We need 6,000 a year of the fixed axle that carries a track wheel and, outside it, the pivot of a brush arm on a pool robot. Measure from the outer face of the 4 mm steel side plate. The plate has a 16.2 hole with two flats 11.2 apart; an M6 screw with an 18 mm washer comes from behind. The wheel turns on 15 mm plain bushes and fills 2.2 to 63.5. An 8 mm stop pin, 95 long, crosses the axle at 68, parallel to the flats. The arm's 15 mm bush sits from 72.8 to 81.8, and a closed cover leaves room to 83. Worst case, the machine is set down on one brush: 125 N across the axle at the arm's bush and 15 N m about its axis through the pin. It lives in chlorinated or salt water.

The axle is a cantilever that must neither turn nor rust, so I turn it from 316 bar. The running diameter is 14.85, which leaves 0.15 play in the bushes. At the collar the bending is 125 N x 75 mm = 9.4 N m, or 29 MPa.

A 25 mm collar, 2 thick, stands on the plate, and the M6 screw pulls it down steel on steel. The spigot is 3.7 long, shorter than the plate, so the screw clamps the plate and not the spigot's end. Two flats 11 apart key it against the 15 N m and set the pin's direction.

The 8 mm cross hole at 68 holds the stop pin, which also keeps the wheel on. The axle ends at 82, just past the arm's bush. A small centre hole there takes the tailstock while it is turned. In a plain 90° cone a 60° centre touches only with its point, so the hole is a 60° cone, 3.35 wide, with a 1.6 pilot. The centre's point reaches at most 2.9 deep, and the pilot's 3.4 keeps it clear.

CAD program (FreeCAD, mm):

```python
"""Stub axle."""

import math

import FreeCAD as App
import Part
from FreeCAD import Vector

PITCH = {3: 0.5, 4: 0.7, 5: 0.8, 6: 1.0}  # ISO metric coarse
AXLE_D, AXLE_L, AXLE_COLLAR, AXLE_SPIGOT, AXLE_FLATS = 15, 82, (25, 2), (16, 3.7), 11
STOP_PIN = (8, 95)
STOP_PIN_X = 347
CENTRE_HOLE = (3.35, 1.6, 3.4)  # mouth, pilot, depth to the pilot drill's point
RUN = 0.15  # play of a shaft in a bush whose seat is moulded
HULL_X = 275
PLATE_T = 4
PLATE_X = HULL_X + PLATE_T


def tan(angle):
    return math.tan(math.radians(angle))


def turned(*corners):
    """A solid of revolution about z from corners (r, z)."""
    points = [Vector(0, r, z) for r, z in corners]
    face = Part.Face(Part.makePolygon(points + points[:1]))
    return face.revolve(Vector(0, 0, 0), Vector(0, 0, 1), 360)


def tap_depths(d, depth):
    """Diameter and depth of the drilled hole under a thread."""
    return round(d - PITCH[d], 2), depth + 3 * PITCH[d]


def tapped(d, depth, z, way):
    """A blind tapped hole on the z axis, from z along way (1 or -1), down to the drill's point."""
    core, deep = tap_depths(d, depth)
    steps = [(0, 0), (d / 2, 0), (d / 2, depth), (core / 2, depth), (core / 2, deep), (0, deep + core / 2 / tan(59))]
    return turned(*[(r, z + way * s) for r, s in steps])


def flats(across, z0, z1):
    width = 15 - across / 2
    return [Part.makeBox(30, width, z1 - z0, Vector(-15, y, z0)) for y in (across / 2, -15)]


def cross_hole(d, z):
    return Part.makeCylinder(d / 2, 40, Vector(-20, 0, z), Vector(1, 0, 0))


def stud_profile(spigot, collar, d, length):
    """An axle or post from its spigot in the side plate, over the collar that stands on it, to its free end."""
    r = spigot[0] / 2
    return [(r - 0.4, -spigot[1]), (r, 0.4 - spigot[1]), (r, 0), (collar[0] / 2, 0), (collar[0] / 2, collar[1]), (d / 2, collar[1]), (d / 2, length - 0.6), (d / 2 - 0.6, length)]


AXLE_PROFILE, AXLE_THREAD = stud_profile(AXLE_SPIGOT, AXLE_COLLAR, AXLE_D - RUN, AXLE_L), 12


def on_axis(profile):
    return turned((0, profile[0][1]), *profile, (0, profile[-1][1]))


def centre_hole(z):
    """A 60 degree cone for the tailstock's centre, with a pilot that clears its point."""
    mouth, pilot, deep = CENTRE_HOLE
    cone = (mouth - pilot) / 2 / tan(30)
    return turned((0, z - deep - pilot / 2 / tan(59)), (pilot / 2, z - deep), (pilot / 2, z - cone), (mouth / 2, z), (0, z))


axle = on_axis(AXLE_PROFILE)
axle = axle.cut([*flats(AXLE_FLATS, -5, 0), centre_hole(AXLE_L), tapped(6, AXLE_THREAD, -AXLE_SPIGOT[1], 1), cross_hole(STOP_PIN[0], STOP_PIN_X - PLATE_X)])

result = axle.removeSplitter()
Part.show(result)
```
